This piece joins motor, reducer and turret at the base axis of a robot arm. Measure z downward from the motor's face.

- Motor, above: spigot Ø114.3 × 6, four M12 screws on Ø200 at 45°. A Ø50 gear sleeve passes down through a 50 × 68 × 8 lip seal.
- Turret: its face lies at z = 20 round a Ø236 bore, with twelve M10 threads on Ø262 from 15° and an 8 mm pin at 0°.
- Reducer, below: it bears at z = 103, its Ø186 spigot reaching up 28 mm. Twelve M10 screws on Ø204 from 15°; an 8 mm pin at 0°, whose 6 mm shank is pressed into this piece.

The space above the reducer holds grease, filled from the side at z = 45. Cables roll round the piece: stay within Ø300, and within Ø232 below z = 48.

It passes 3,060 N m of drive torque, and for an instant 10.5 kN m of tilt when the arm hits a stop. We build 300 a year.

Everything above the base hangs on this piece, and the gear runs true only if both spigots share one axis. A round iron casting, made without a core and turned from both ends, gives that with little waste.

The body is Ø224 outside and Ø186 inside. The 19 mm wall has room for the M10 threads on Ø204, with 4 mm of iron inside them and 5 outside. In bending, the 10.5 kN m tilt gives this tube only about 20 MPa, even at its M10 threads. The two grease holes cross the wall and raise the stress beside them about threefold, to some 55 MPa, still far below the 200 or so at which such iron breaks. On the smaller screw circle, Ø204, the tilt pulls the most loaded screw with 4 × 10,500 / (12 × 0.204) = 17 kN, well under an M10's preload.

A 16 mm flange of Ø286 bears on the turret, and an O-ring groove in the spigot above it seals the bore. A web, 24 mm deep from the motor's face, carries motor and lip seal and closes the grease room. An M6 thread at z = 45 takes the nipple, and an M8 opposite lets air out.

The part in CadQuery (millimetres):

```python
"""J1 mount."""

import math
import cadquery as cq

PITCH = {3: 0.5, 4: 0.7, 5: 0.8, 6: 1, 8: 1.25, 10: 1.5, 12: 1.75, 16: 2}
CLEAR = {3: 3.4, 4: 4.5, 5: 5.5, 6: 6.6, 8: 9, 10: 11, 12: 13.5, 16: 18}
TAP_DRILL = {3: 2.5, 4: 3.3, 5: 4.2, 6: 5, 8: 6.8, 10: 8.5, 12: 10.2, 16: 14}
JIG_POINT = 118
MOTOR_J1 = dict(spigot=114.3, circle=200, screw=12)
RV_125 = dict(spigot=186, seat=28, circle=204, screw=10)
SEAL_50 = (50, 68, 8)
CASE_DOWEL = 8
SHANK, DOWEL_ROOM = {10: (8, 0.02), 8: (6, 0.015), 4: (3, 0.01)}, 0.4  # for each head: the shank, and its oversize (p6)


def drilled(steps):
    """A blind hole along +Z from the origin, of (diameter, depth) steps and a drill point."""
    profile, z = [(0, 0)], 0
    for d, depth in steps:
        profile += [(d / 2, z), (d / 2, depth)]
        z = depth
    profile.append((0, z + d / 2 / math.tan(math.radians(JIG_POINT / 2))))
    return cq.Workplane("XZ").polyline(profile).close().revolve(360, (0, 0), (0, 1)).val()


def tapped(size, depth):
    return drilled([(size, depth), (TAP_DRILL[size], depth + 2.5 * PITCH[size])])


def reamed(d, depth):
    return drilled([(d, depth + 1.5)])


def circle(plane, d, first, count, tool):
    """The tool at every point of a bolt circle."""
    return cq.Workplane(plane).polarArray(d / 2, first, 360, count).eachpoint(lambda loc: tool.moved(loc), True)


J1_MOTOR_Z, J1_UNIT_Z = 210, 135
SERVICE_Z = 165
UNDERSIDE = 190
MOUNT_SPIGOT, MOUNT_CIRCLE = 236, 262
BREAK, SPIGOT_GROOVE = 0.4, 3


def oring_bore(spigot):
    return round(spigot - 3.2)


MOUNT_D, MOUNT_T, MOUNT_BODY, MOUNT_PLAY = 286, 16, 224, 0.11
MOUNT_SHOULDER, MOUNT_REAR = J1_MOTOR_Z - UNDERSIDE, J1_MOTOR_Z - J1_UNIT_Z
MOUNT_END, MOUNT_WALL = MOUNT_REAR + RV_125["seat"], 24

spigot_r = (MOUNT_SPIGOT - MOUNT_PLAY) / 2
groove_r, groove_z = oring_bore(MOUNT_SPIGOT) / 2, 7.5
flange_r, flange_top = MOUNT_D / 2, MOUNT_SHOULDER + MOUNT_T
body_r = MOUNT_BODY / 2
motor_r, seal_r, case_r = MOTOR_J1["spigot"] / 2, SEAL_50[1] / 2, RV_125["spigot"] / 2
lip_r = seal_r - 4

outside = [
    (spigot_r - BREAK, 0),
    (spigot_r, BREAK),
    (spigot_r, groove_z - SPIGOT_GROOVE / 2),
    (groove_r, groove_z - SPIGOT_GROOVE / 2),
    (groove_r, groove_z + SPIGOT_GROOVE / 2),
    (spigot_r, groove_z + SPIGOT_GROOVE / 2),
    (spigot_r, MOUNT_SHOULDER),
    (flange_r - BREAK, MOUNT_SHOULDER),
    (flange_r, MOUNT_SHOULDER + BREAK),
    (flange_r, flange_top - BREAK),
    (flange_r - BREAK, flange_top),
    (body_r, flange_top),
    (body_r, MOUNT_END - BREAK),
    (body_r - BREAK, MOUNT_END),
]
bore = [
    (motor_r + BREAK, 0),
    (motor_r, BREAK),
    (motor_r, 6.5),
    (seal_r + BREAK, 6.5),
    (seal_r, 6.5 + BREAK),
    (seal_r, 15.5),
    (lip_r + BREAK, 15.5),
    (lip_r, 15.5 + BREAK),
    (lip_r, MOUNT_WALL - BREAK),
    (lip_r + BREAK, MOUNT_WALL),
    (case_r, MOUNT_WALL),
    (case_r, MOUNT_END - BREAK),
    (case_r + BREAK, MOUNT_END),
]
mount = cq.Workplane("XZ").polyline(outside + bore[::-1]).close().revolve(360, (0, 0), (0, 1))

# the planes that the holes start from, each looking into the part
motor_face = cq.Plane((0, 0, 0), (1, 0, 0), (0, 0, 1))
shoulder = cq.Plane((0, 0, MOUNT_SHOULDER), (1, 0, 0), (0, 0, 1))
case_face = cq.Plane((0, 0, MOUNT_END), (1, 0, 0), (0, 0, -1))

# motor screws
mount = mount.cut(circle(motor_face, MOTOR_J1["circle"], 45, 4, tapped(MOTOR_J1["screw"], 20)))

# turret screws
mount = mount.cut(
    cq.Workplane(shoulder)
    .polarArray(MOUNT_CIRCLE / 2, 15, 360, 12)
    .circle(CLEAR[10] / 2)
    .extrude(MOUNT_T)
)

# reducer case
mount = mount.cut(circle(case_face, RV_125["circle"], 15, 12, tapped(RV_125["screw"], 21)))

# turret dowel
mount = mount.cut(circle(shoulder, MOUNT_CIRCLE, 0, 1, reamed(CASE_DOWEL, CASE_DOWEL - DOWEL_ROOM)))

# case dowel
mount = mount.cut(circle(case_face, RV_125["circle"], 0, 1, reamed(SHANK[CASE_DOWEL][0], CASE_DOWEL + 1)))

# grease inlet and vent plug, through the wall on +X and -X
for side, size in ((1, 6), (-1, 8)):
    mount = mount.cut(
        cq.Workplane("YZ", origin=(side * (case_r - 5), 0, J1_MOTOR_Z - SERVICE_Z))
        .circle(size / 2)
        .extrude(side * (body_r - case_r + 10))
    )

result = mount
```
